- Softens the last half millimetre as a tool of up to 240 kg is drawn against a steel face.
- Seat: a blind round hole in that face, 15.5 mm across and 6.5 mm deep, with a flat floor.
- Once the tool is home, steel must touch steel, so the damper has to give way completely to the level of the face.
- It must stay in its seat when the tool leaves, face down or sideways, and be replaceable by hand.
- Grease, weld-shop dust, 10 to 50 °C.
- 1,600 a year.

Polyurethane stands grease and repeated knocks, and 1,600 a year repays a simple two-part compression mould.

The damper is 7 mm high in a 6.5 mm seat, so it stands out by the half millimetre asked for. It is moulded 16 mm across for a 15.5 mm hole and holds by its own grip. A 1 mm chamfer at the foot starts it in the hole.

Rubber hardly shrinks in volume, and a solid plug in a closed seat would have nowhere to go. Two hollows 8.5 mm across, 4 mm deep in the top and 2 mm deep in the foot, give it room to bulge and leave a 1 mm web between them. The upper edges are rounded by 0.8 mm. The mould parts just above the foot's chamfer, so both halves draw straight off.

A 2 mm hole through the middle of the web lets air out of the blind seat. The damper's edge seals once the foot is 0.75 mm in. Without the hole it would shut in about 1,210 mm³ of air, for which the seated damper would leave only about 130 mm³. What didn't leak past the grip would push the damper back out, with up to about 160 N if none did. A pin in the mould forms the hole.

The model, in build123d:

```python
"""Damper."""

from build123d import *

SEAT_D = 15.5
DAMPER_H, DAMPER_CUP_D, DAMPER_CUP, DAMPER_R = 7, 8.5, 4, 0.8
DAMPER_GRIP, DAMPER_LEAD, DAMPER_RELIEF = 0.5, 1, 2  # the relief in its foot gives it room to bulge
DAMPER_VENT_D = 2  # through the web, to let air out of the blind seat
DOWN = (Align.CENTER, Align.CENTER, Align.MAX)
UP = (Align.CENTER, Align.CENTER, Align.MIN)


def holes(plane, places, d, depth):
    with Locations(plane), Locations(*places):
        Cylinder(d / 2, depth, align=DOWN, mode=Mode.SUBTRACT)


def level(depth):
    return Plane.XY.offset(-depth)


with BuildPart() as damper:
    Cylinder((SEAT_D + DAMPER_GRIP) / 2, DAMPER_H, align=UP)
    chamfer(damper.edges().sort_by(Axis.Z)[0], DAMPER_LEAD)
    holes(level(-DAMPER_RELIEF), [(0, 0)], DAMPER_CUP_D, DAMPER_RELIEF)
    holes(level(-DAMPER_H), [(0, 0)], DAMPER_CUP_D, DAMPER_CUP)
    holes(level(-DAMPER_H), [(0, 0)], DAMPER_VENT_D, DAMPER_H)
    fillet(damper.edges().group_by(Axis.Z)[-1], DAMPER_R)

result = damper.part
```
